A grinder's 11.2 kW motor runs at 1750 rev/min and must turn the wheel spindle at 1640 rev/min. The spindle's pulley has a pitch diameter of 160 mm and four SPA grooves 15 mm apart. This part is the pulley on the motor. The motor shaft is 38 mm in diameter and 80 mm long from its shoulder, with a key 10 x 8 x 50 mm whose middle lies 47 mm from the shoulder. The middle of the belt set lies there too. A spacer fills the first 13 mm, and a 56 mm washer with an M12 screw in the shaft's end holds everything on. The belt guard leaves a radius of 88 mm. It runs dry, two shifts a day, close to a precision spindle, so vibration matters. Sixty a year are wanted.

The speed ratio sets the pitch diameter: 160 x 1640/1750 = 150 mm. Torque is 11 200 W / 183 rad/s = 61 N m, so the belts pull 61/0.075 = 813 N, about 200 N each.

I turn it from cast-iron bar as one solid disc, which needs no pattern at 60 a year. Iron wears well under belts, and the rim runs at only 14.2 m/s. Every surface is cut, so little is left to correct when it is balanced.

The outside is 155.5 mm, with four grooves of 38° at 15 mm pitch. The width is 68 mm. It leaves 5 mm of rim beside the outer grooves and puts the outer face 81 mm from the shaft's shoulder. That is 1 mm past the shaft's end, so the washer clamps the pulley and not the shaft. The keyway is broached right through, and a 1 mm chamfer leads the bore on to the shaft.

The part in CadQuery (millimetres):

```python
"""Motor pulley. z = 0 is the middle of the belt set, 47 from the shaft's shoulder; the motor lies toward -z."""

from math import radians, tan
import cadquery as cq

WHEEL_BELTS = 4
MOTOR_PULLEY_D = 150
BELT_PITCH = 15
PULLEY_W = 68

KEYS = {38: (10, 8, 5)}  # width, height, depth in the shaft


def vee_section(r, over, under):
    """An SPA section, 11 wide at the pitch radius r, with flanks of 38 degrees."""
    top, bottom = 5.5 + over * tan(radians(19)), 5.5 - under * tan(radians(19))
    return [(r - under, -bottom), (r + over, -top), (r + over, top), (r - under, bottom)]


pitch_d = MOTOR_PULLEY_D
bore = 38

piece = (
    cq.Workplane("XY", origin=(0, 0, -PULLEY_W / 2))
    .circle((pitch_d + 5.5) / 2)
    .circle(bore / 2)
    .extrude(PULLEY_W)
    .faces("<Z")
    .edges(cq.selectors.RadiusNthSelector(0))
    .chamfer(1)
)

groove = (
    cq.Workplane("XZ")
    .polyline(vee_section(pitch_d / 2, 3.5, 11))
    .close()
    .revolve(360, (0, 0, 0), (0, 1, 0))
)
for k in range(WHEEL_BELTS):
    piece = piece.cut(groove.translate((0, 0, BELT_PITCH * (k - (WHEEL_BELTS - 1) / 2))))

width, height, depth = KEYS[bore]
keyway = cq.Workplane("XY").box(
    bore / 2 - depth + height + 0.3, width, PULLEY_W, centered=(False, True, True)
)

result = piece.cut(keyway)
```
